This part insulates and guides three contact sleeves inside a 230 V, 32 A socket. Z is zero at the socket's mouth and positive outward.

The plug's shroud, 49.7 mm inside, slides over it for 45 mm. The pins are 6, 6 and 8 mm at radius 12.5, at 30°, 150° and 270°. The live sleeves are 8.4 mm across with mouths at Z −21, and 12 mm across behind Z −55.2. The earth sleeve is 10.4 mm with its mouth at Z −11.5. Unplugging pulls them forward with 150 N in all, and they need a little end play.

The part sits on a floor at Z −48.6, 3 mm thick, with holes of 13.8, 13.8 and 15.8 mm on the pin positions. Two 2.9 mm screws with 5.5 mm heads hold it at radius 20.5, 121° and −44°, driven from the mouth. No finger may reach live metal, and arcs must not ignite the part. Keep it light: 50,000 a year.

Flame-retardant PA6 V0, injection moulded. A solid block would be heavy and slow to cool, so a 3 mm face disc stands on three tubes, a hollow spine and thin fins.

The disc is 46.6 mm across, 1.55 mm clear of the shroud all round. Each pin enters a wide funnel and then a guide hole, 7.8 mm for the live pins and 8.8 for earth. The live sleeves begin 19 mm behind the face, out of a finger's reach.

The tubes run through the floor to Z −54.8. There their ends stop the live sleeves' 12 mm shoulders after 0.4 mm of play. The earth sleeve stops on a step in its tube after the same play. The thicker earth tube fits only its own floor hole.

A 2.5 mm foot plate takes the screw heads. Two notches in the disc, 8.2 mm wide, let heads and driver pass.

The model, in build123d:

```python
"""Front carrier. A notched face disc on three tubes and a cross of fins."""

from collections import namedtuple
from math import radians, tan
from build123d import *

WALL = 2.5
DRAFT = 0.6
PLAY = 0.2
EDGE = 0.3
STACK_PLAY = 0.4  # where the tolerances of three mouldings add up
SLOPE = tan(radians(DRAFT))
INSERT_R = 23.3
CONTACT_R = 12.5
FACE_Z = -2
FLOOR_Z = -48.6
Pole = namedtuple("Pole", "angle pin guide_d funnel_z guide_z mouth_z grip_d clip_t")
NEUTRAL = Pole(30, 6, 7.8, -7, -8, -21, 5.8, 0.4)
LINE = NEUTRAL._replace(angle=150)
EARTH = Pole(270, 8, 8.8, -2.5, -4, -11.5, 7.6, 0.5)
POLES = (NEUTRAL, LINE, EARTH)
DISC_T, FIN_T, FIN_DROP, FUNNEL_D, NOTCH_W, NOTCH_WEB = 3, 2, 0.6, 13.3, 8.2, 1
FOOT_R, SPINE_W, SPINE_H, SPINE_ANGLE, SPINE_BORE = 23.7, 22, 14.5, 66, 8.4
NOTCHES = ((121, 19.6), (-44, 18.6))  # angle, radius of the round end's centre
SCREW_R = 20.5
SCREW_D = 2.9
TUBE_BORE, TUBE_OUT, TUBE_END_Z = 4, 7.2, -54.8  # diameters over the pin's
UP = (Align.CENTER, Align.CENTER, Align.MIN)


def polar(radius, angle, z=0):
    return Rot(0, 0, angle) * Pos(radius, 0, z)


def post(place, d, root_z, tip_z, mode=Mode.ADD):
    """A drafted post or cored hole, d across at its tip."""
    height = abs(tip_z - root_z)
    with Locations(place * Pos(0, 0, root_z) * Rot(180 if tip_z < root_z else 0, 0, 0)):
        Cone(d / 2 + height * SLOPE, d / 2, height, align=UP, mode=mode)


disc_z, foot_z = FACE_Z - DISC_T, FLOOR_Z + WALL
with BuildPart() as carrier:
    with BuildSketch(Plane.XZ) as disc:
        Polygon((0, disc_z - 2 * PLAY), (INSERT_R, disc_z), (INSERT_R, FACE_Z), (0, FACE_Z), align=None)
        chamfer(disc.vertices().group_by(Axis.X)[-1].sort_by(Axis.Y)[-1], EDGE)
    revolve(axis=Axis.Z)
    with BuildSketch(Plane.XY.offset(FACE_Z)):
        with Locations([polar(radius + NOTCH_W / 2, angle) for angle, radius in NOTCHES]):
            SlotCenterToCenter(NOTCH_W, NOTCH_W)
        with Locations(polar(CONTACT_R, LINE.angle)):
            Circle(FUNNEL_D / 2 + NOTCH_WEB + PLAY, mode=Mode.SUBTRACT)
    extrude(amount=-2 * DISC_T, mode=Mode.SUBTRACT)
    # Foot plate, and the hollow spine that ties the tubes
    with BuildSketch(Plane.XZ):
        Polygon((0, FLOOR_Z), (FOOT_R, FLOOR_Z), (FOOT_R, foot_z), (SCREW_R - SCREW_D, foot_z), (0, foot_z + 2 * PLAY), align=None)
    revolve(axis=Axis.Z)
    with BuildSketch(Plane.XY.offset(foot_z)):
        Trapezoid(SPINE_W, SPINE_H, SPINE_ANGLE, rotation=180)
        with Locations([Pos(0, -FIN_DROP * (k % 2)) * Rot(0, 0, 90 * k) for k in range(4)]):
            Trapezoid(FIN_T + 2 * INSERT_R * SLOPE, INSERT_R - PLAY, 90 - DRAFT, align=(Align.CENTER, Align.MIN))
    extrude(amount=disc_z + 1 - foot_z)
    for pole in POLES:
        place, step_z = polar(CONTACT_R, pole.angle), pole.mouth_z + STACK_PLAY
        post(place, pole.pin + TUBE_OUT, disc_z + 1, TUBE_END_Z)
        post(place, FUNNEL_D + 2 * NOTCH_WEB, FACE_Z, pole.guide_z - 1)
        post(place, pole.pin + TUBE_BORE, TUBE_END_Z, step_z, Mode.SUBTRACT)
        with BuildSketch(place * Rot(90, 0, 0)):
            Polygon((0, step_z), (pole.guide_d / 2 - (pole.guide_z - step_z) * SLOPE, step_z), (pole.guide_d / 2, pole.guide_z),
                    (FUNNEL_D / 2 - PLAY, pole.funnel_z), (FUNNEL_D / 2, FACE_Z), (0, FACE_Z), align=None)
        revolve(axis=Axis(place), mode=Mode.SUBTRACT)
    post(Pos(0, FIN_DROP), SPINE_BORE, FLOOR_Z, disc_z, Mode.SUBTRACT)
    with Locations([polar(SCREW_R, angle, FLOOR_Z) for angle, _ in NOTCHES]):
        Cylinder(SCREW_D / 2 + PLAY, WALL, align=UP, mode=Mode.SUBTRACT)

result = carrier.part
```
